- **What it does:** joins an encoder's glass disc to the end of a motor shaft, 6000 rpm.
- **Datum:** front face of the encoder's body, on the axis; lengths run rearward.
- **Shaft:** 7.98 mm across, ends at 10.5 mm, with an M3 thread in its end.
- **Bearings:** two of 12 x 18 x 4 mm, at 1 to 5 and 5.3 to 9.3 mm, bonded on. Only their inner rings may be touched.
- **Disc:** 33 mm outside, 10 mm bore, 1 mm thick, bonded with its front face at 12 mm.
- **Detector board:** begins 9.6 mm from the axis, from 9.3 to 10.1 mm.
- **Main board:** from 18.9 to 19.9 mm, with a 10.5 mm hole.
- **Phasing:** with the encoder assembled on the motor and only its cover still off, a fitter must turn the hub on the locked shaft from behind, and hold it while it is fastened.
- **Number:** 20,000 a year.

Everything here is round but one slot, so the hub is turned from bar. Stainless 303 cuts freely and needs no coating next to the optics.

The bearing seat is 11.98 mm, which leaves a bond line, and the 8 mm bore slips over the shaft with 0.02 mm. Both are cut in one chucking, because any error between them would make the encoder wobble. The wall between them is 2 mm.

A 13.6 mm shoulder touches only the bearing's inner ring. Behind it a table 18 mm across carries the disc, centred on a 9.94 mm spigot. Its rim stays 0.6 mm inside the detector board's inner edge.

The bore is blind. One M3 screw through its 3.7 mm floor draws the hub against the shaft's end, so nothing pushes it off centre.

For phasing, a 9.4 mm nose reaches 0.3 mm beyond the main board. A tubular key turns it by a 2 mm slot, while a driver inside the key tightens the screw.

CAD program (FreeCAD, mm):

```python
"""Encoder hub. Its slotted nose reaches through the board. For phasing, direct current locks the rotor, and a tubular key turns the hub
to the edge of the disc's track for motor phase U and holds it there while a driver inside the key tightens the screw."""

import FreeCAD as App
import Part
from FreeCAD import Vector

ENCODER_BEARING = (12, 18, 4)
BOND_LINE = 0.02
HUB_D = ENCODER_BEARING[0] - BOND_LINE
STUB_D = 8
SHAFT_END_X = -111
BASE_X = -100.5
BASE_LIP = 1
SHIM_T = 0.3
BASE_L = BASE_LIP + 2 * ENCODER_BEARING[2] + SHIM_T
HUB_L, HUB_TABLE_D, HUB_TABLE_Z, HUB_SEAT_Z, HUB_HOLE_D = 20.2, 18, 12, 14.2, 3.4
HUB_NOSE_D, HUB_RECESS_D, HUB_SLOT_W, HUB_SLOT_DEPTH = 9.4, 6.2, 2, 1.5
DISC_BORE = 10


def outline(points):
    """A closed outline."""
    corners = [Vector(x, 0, z) for x, z in points]
    return Part.Face(Part.makePolygon(corners + corners[:1]))


def step_up(d, z, way, edge=0.3):
    """The chamfered start of a diameter that runs on from z."""
    return [(d / 2 - edge, z), (d / 2, z + way * edge)]


HUB_DEPTH = BASE_X - SHAFT_END_X
HUB_SKIN = [*step_up(HUB_D, 0, 1), (HUB_D / 2, BASE_L), (6.8, BASE_L), (6.8, BASE_L + 1), (HUB_TABLE_D / 2, BASE_L + 1)]
HUB_TABLE = [*step_up(HUB_NOSE_D, HUB_L, -1), (HUB_NOSE_D / 2, HUB_SEAT_Z), ((DISC_BORE - 0.06) / 2, HUB_SEAT_Z - 0.6),
             ((DISC_BORE - 0.06) / 2, HUB_TABLE_Z), (HUB_TABLE_D / 2, HUB_TABLE_Z)]

bore = [(HUB_RECESS_D / 2, HUB_L), (HUB_RECESS_D / 2, HUB_SEAT_Z), (HUB_HOLE_D / 2, HUB_SEAT_Z), (HUB_HOLE_D / 2, HUB_DEPTH),
        (STUB_D / 2, HUB_DEPTH), (STUB_D / 2, 0.3), (STUB_D / 2 + 0.3, 0)]
hub = outline([*HUB_SKIN, *reversed(HUB_TABLE), *bore]).revolve(Vector(0, 0, 0), Vector(0, 0, 1), 360)
slot = Part.makeBox(HUB_TABLE_D, HUB_SLOT_W, 2 * HUB_SLOT_DEPTH,
                    Vector(-HUB_TABLE_D / 2, -HUB_SLOT_W / 2, HUB_L - HUB_SLOT_DEPTH))
hub = hub.cut(slot)

result = hub
Part.show(result)
```
